- Presses a ring heater up against the flat base of a boiler.
- Datum: the heater's lower face and the boiler's axis; depths go down.
- Heater: radii 46.3 to 78 mm. Two terminals of 9 mm diameter stand down from it at radius 70.
- An M8 stud on the axis, with a nut 6.8 mm high. The nut's lower face must lie at 29.1 mm, where it carries a shield.
- Inside the ring, a second heater has its own clamp and nut. They reach 17.8 mm deep at the stud, and 11 mm deep out to radius 29.
- That heater's two terminals are at radius 38, ±25°: ceramic posts of 9 mm to a depth of 12, then live 4 mm studs to 18. Leads must reach them. Supply 230 V.
- Up to 350 °C, in air.
- 300 a year.

One stud must press a wide ring and bridge another clamp on the way, which suggests a conical dish. It is spun from 3 mm stainless sheet, which stands 350 °C without scaling.

The rim bears on the heater from radius 58 to 61. That is close to the middle of the heater's width, at 62, so the pressure is even; it also stays 4.5 mm clear of the outer terminals.

From a short upright rim the cone falls at 15.5° to a flat middle with a 9 mm hole. The inside is 19.25 mm deep there, 1.4 mm below the inner clamp's nut. With the sheet, the nut's seat comes to 22.3 mm, and its lower face to the 29.1 that the shield needs.

Two 16 mm holes, drilled square to the cone after spinning, let the inner terminals through. They leave about 5 mm of air round the live studs.

The model, in CadQuery:

```python
"""Heater clamp."""

from math import atan2, cos, degrees, radians, sin, tan
import cadquery as cq

PLATE = 3.04
INNER_HEATER = (12.3, 46, 38, 25)
OUTER_CLAMP = (58, 19.25)
CLAMP_FLAT = 12
CLAMP_LIP = 6.5
CLAMP_CORNER = 6.5
CLAMP_HOLE, LEAD_HOLE = 9, 16


def dish(radius, depth, lip):
    """The inside of a heater clamp, from its middle to the rim that presses the heater."""
    corners = [(0, 0), (0, -depth), (CLAMP_FLAT, -depth), (radius, -lip), (radius, 0)]
    return (
        cq.Workplane("XZ")
        .polyline(corners)
        .close()
        .revolve(360, (0, 0, 0), (0, 1, 0))
        .edges("%CIRCLE and (not >Z)")
        .fillet(CLAMP_CORNER)
    )


CLAMP_SLOPE = degrees(atan2(OUTER_CLAMP[1] - CLAMP_LIP, OUTER_CLAMP[0] - CLAMP_FLAT))
slope = radians(CLAMP_SLOPE)

part = (
    dish(*OUTER_CLAMP, CLAMP_LIP)
    .faces(">Z")
    .shell(PLATE)
    .faces("<Z")
    .workplane(origin=(0, 0, 0))
    .hole(CLAMP_HOLE)
)

# The lead holes stand square to the sloping wall
lead_plane = cq.Plane(
    origin=(INNER_HEATER[2], 0, (INNER_HEATER[2] - CLAMP_FLAT) * tan(slope) - OUTER_CLAMP[1]),
    xDir=(cos(slope), 0, sin(slope)),
    normal=(-sin(slope), 0, cos(slope)),
)
lead_hole = cq.Workplane(lead_plane).circle(LEAD_HOLE / 2).extrude(2 * PLATE, both=True)
for side in (-1, 1):
    part = part.cut(lead_hole.rotate((0, 0, 0), (0, 0, 1), side * INNER_HEATER[3]))

result = part
```
